Standing on a bar by its own sprung pin, this lower runner of a jack takes a link's thrust of 25 kN, and is then drawn up by the same link without tilting or jamming. From the pin's axis and the bar's middle, the link, 22 mm thick, hangs on an 8 mm bolt 53.5 mm right and 7 up; the pin is 14.8 mm across and 76 long, with a 5 mm cross pin that rests 26 mm in front of the bar's middle plane, and the bar is 51 × 22 mm with channels 37 wide and 7 deep in its wide faces. An upper runner leaves it 36.5 mm to the left, 40 mm front to back on that side and 23 mm above, but a gap 19 mm wide and 48 high right of the bar; a cam bar that draws the pin slides up and down past the runner's front, 11 to 22.5 mm right of the pin's axis and 19.4 to 36.3 mm in front of the bar's middle plane, and the pin's spring, 18 mm across, needs 32 mm in front of the cross pin; the jack is used outdoors, oiled, and 3,000 are made a year.

The link pushes 53.5 mm off the bar's middle, so the runner wants to turn: 25 kN × 53.5 mm is 1.34 kNm. Two lands on the bar's edges take it, about 49 mm apart in height, with some 27 kN each.

Cast play would let so short a runner tilt, so the lands are broached to 51.8 mm, 0.4 mm a side. The left one ends 11 mm up and the wall above is set back, so that the bar doesn't bear on the wall's free edge.

When the link pulls up, the runner leans the other way. A 15 mm thick thumb in the gap on the right carries that land to 44 mm up and lengthens the guide to 63 mm.

The rest is a cored sand casting in ductile iron with 7 mm walls. Two ears 24 mm apart hold the link. A tongue carries the pin to 2 mm from the bar's web, and a bridge in front guides its tail.

The part in FreeCAD (millimetres):

```python
"""Small runner."""

import math

import FreeCAD as App
import Part
from FreeCAD import Vector

DRAFT = 1.5
BAR_W = 51
PIN_BORE = 15
CROSS_D = 5
CROSS_Y = -28.5
WALL_Y, WAY_X, WAY_Y = 19, 26.8, 12
TONGUE_W, TONGUE_Y = 28, 6  # carries the pin close to the bar's web
SEAT_Y, SEAT_X, SEAT_TOP = CROSS_Y + CROSS_D / 2, 10, 12
BRIDGE_IN, BRIDGE_OUT = -63, -71
BRIDGE_X, BRIDGE_Z, FENCE_Z, POST_X = -21.5, -16, -2.9, (-11, 23.5)
LOWER_BRIDGE = (35, 15)
RECESS_X = -36.5
SHEAR_AT, SHEAR_HOLE, CLEVIS_X, CLEVIS_Y, LUG_X = (53.5, 7), 8.2, 40, 12, RECESS_X + 2.5
GUIDE_W, GUIDE_T, LAND_T, LAND_STOCK = BAR_W + 0.8, 11.6, 11, 1.5  # two broached lands keep this short runner from tilting
SMALL_TOP, LUG_Z, HORN_Z = 21, -20, -39
LAND_TOP, LAND_RELIEF = 12, 0.6  # the left land ends here and the wall is set back above it, so that the bar doesn't bear on the wall's free edge
THUMB_Y, THUMB_TOP = 7.5, 45  # a thumb carries the right land upward, so that the link's pull can't cock the runner
THUMB = [(WAY_X - 5, 0, 4), (CLEVIS_X + 3, 0, 4), (CLEVIS_X + 3, SMALL_TOP, 4), (35, THUMB_TOP, 4), (WAY_X - 5, THUMB_TOP, 4)]
SHEAR_BOSS_D, SHEAR_BOSS_Y = 19, 23  # the bolt's plain shank is 43 long; the rear ear is thickened so that the nut and its washer still come up tight beyond it
SMALL = [(LUG_X, SMALL_TOP, 4), (LUG_X, LUG_Z, 4), (-22, LUG_Z, 4), (-18, -24, 4), (15, -24, 12), (23, HORN_Z, 4), (38, HORN_Z, 6), (45, -20, 14), (69, -6, 14), (69, SMALL_TOP, 14)]


def outline(corners, y, inset=0.0):
    """A polygon of (x, z, radius) corners, rounded, at height y; the corners run counterclockwise in x and z."""
    points = [Vector(x, y, z) for x, z, radius in corners]
    arcs = []
    for i, point in enumerate(points):
        before = (point - points[i - 1]).normalize()
        after = (points[(i + 1) % len(points)] - point).normalize()
        n0 = Vector(-before.z, 0, before.x)  # the normals point into the polygon
        n1 = Vector(-after.z, 0, after.x)
        radius = corners[i][2] if n0.dot(after) > 0 else -corners[i][2]  # negative in a hollow corner
        centre = point + (n0 + n1) * (radius / (1 + n0.dot(n1)))
        middle = (n0 + n1).normalize()
        arcs.append([centre - n * (radius - inset) for n in (n0, middle, n1)])
    edges = []
    for i, arc in enumerate(arcs):
        edges.append(Part.Arc(*arc).toShape())
        edges.append(Part.LineSegment(arc[2], arcs[(i + 1) % len(arcs)][0]).toShape())
    return Part.Wire(edges)


def block(x0, x1, z0, z1, radius):
    return [(x0, z0, radius), (x1, z0, radius), (x1, z1, radius), (x0, z1, radius)]


def round_top(shape, y, edge):
    """Rounds the edges that lie at height y."""
    return shape.makeFillet(edge, [e for e in shape.Edges if all(abs(v.Y - y) < 1e-5 for v in e.Vertexes)])


def draft_inset(y0, y1):
    return abs(y1 - y0) * math.tan(math.radians(DRAFT))


def pad(corners, y0, y1, edge=0.0):
    """A drafted boss on an (x, z) outline, drawn from y0 to y1, with a rounded top edge."""
    front = Part.makeLoft([outline(corners, y0), outline(corners, y1, draft_inset(y0, y1))], True, True)
    return round_top(front, y1, edge) if edge else front


def twin(corners, y, edge=0.0):
    """A pad to both sides of the parting plane."""
    return pad(corners, 0, -y, edge).fuse(pad(corners, 0, y, edge))


def bar_way(z0, z1):
    """The cored passage for the bar; a tongue is left standing in the bar's channel."""
    tongue = pad(block(-TONGUE_W / 2, TONGUE_W / 2, BRIDGE_Z, -BRIDGE_Z, 4), -WAY_Y, -TONGUE_Y, 2)
    return twin(block(-WAY_X, WAY_X, z0, z1, 4), WAY_Y, 2.5).cut(tongue)


def pin_bridge(right, top):
    """The seat of the cross pin, two posts that keep it level, and the plate that guides the climbing pin."""
    plate = [(BRIDGE_X, BRIDGE_Z, 4), (right, BRIDGE_Z, 4), (right, FENCE_Z, 4), (19, FENCE_Z, 3), (15, top, 12), (BRIDGE_X, top, 14)]
    seat = [(BRIDGE_X + 1, BRIDGE_Z + 1, 3), (SEAT_X, BRIDGE_Z + 1, 3), (SEAT_X, SEAT_TOP, 7), (BRIDGE_X + 1, SEAT_TOP, 12)]
    outside = Part.makeBox(200, 20, 200, Vector(-100, BRIDGE_IN - 20, -100))
    bridge = pad(plate, 4 - WALL_Y, BRIDGE_OUT, 2.5).common(outside)
    for x0, x1 in ((BRIDGE_X, POST_X[0]), (POST_X[1], right)):
        bridge = bridge.fuse(pad(block(x0, x1, BRIDGE_Z, FENCE_Z, 4), 4 - WALL_Y, BRIDGE_IN))
    return bridge.fuse(pad(seat, -WALL_Y, SEAT_Y, 1.5))


def small_runner_rooms():
    """What the core leaves free: the bar's passage, the relief above the left land, and the room of the link."""
    return [bar_way(-58, THUMB_TOP + 19), twin(block(-WAY_X - LAND_RELIEF, -TONGUE_W / 2 - 2, LAND_TOP, 40, 4), WAY_Y, 3),
            twin(block(CLEVIS_X, 88, -58, 40, 4), CLEVIS_Y, 3)]


def small_runner_casting():
    shear_boss = Part.makeCone(
        SHEAR_BOSS_D / 2, SHEAR_BOSS_D / 2 - draft_inset(WALL_Y, SHEAR_BOSS_Y), SHEAR_BOSS_Y - WALL_Y,
        Vector(SHEAR_AT[0], WALL_Y, SHEAR_AT[1]), Vector(0, 1, 0))
    runner = (
        twin(SMALL, WALL_Y, 2.5)
        .fuse(twin(THUMB, THUMB_Y, 1.5))
        .fuse(round_top(shear_boss, SHEAR_BOSS_Y, 1))
    )
    for room in small_runner_rooms():
        runner = runner.cut(room)
    for side, bottom, top in ((-1, LUG_Z, LAND_TOP), (1, HORN_Z, THUMB_TOP)):
        x = side * (GUIDE_W / 2 - LAND_STOCK + 2)
        runner = runner.fuse(Part.makeBox(4, LAND_T, top - bottom - 2, Vector(x - 2, -LAND_T / 2, bottom + 1)))
    return runner.fuse(pin_bridge(*LOWER_BRIDGE))


result = (
    small_runner_casting()
    .cut(Part.makeBox(GUIDE_W, GUIDE_T, 120, Vector(-GUIDE_W / 2, -GUIDE_T / 2, -60)))
    .cut(Part.makeCylinder(PIN_BORE / 2, -BRIDGE_OUT, Vector(0, 0, 0), Vector(0, -1, 0)))
    .cut(Part.makeCylinder(SHEAR_HOLE / 2, 200, Vector(SHEAR_AT[0], -100, SHEAR_AT[1]), Vector(0, 1, 0)))
    .removeSplitter()
)
Part.show(result)
```
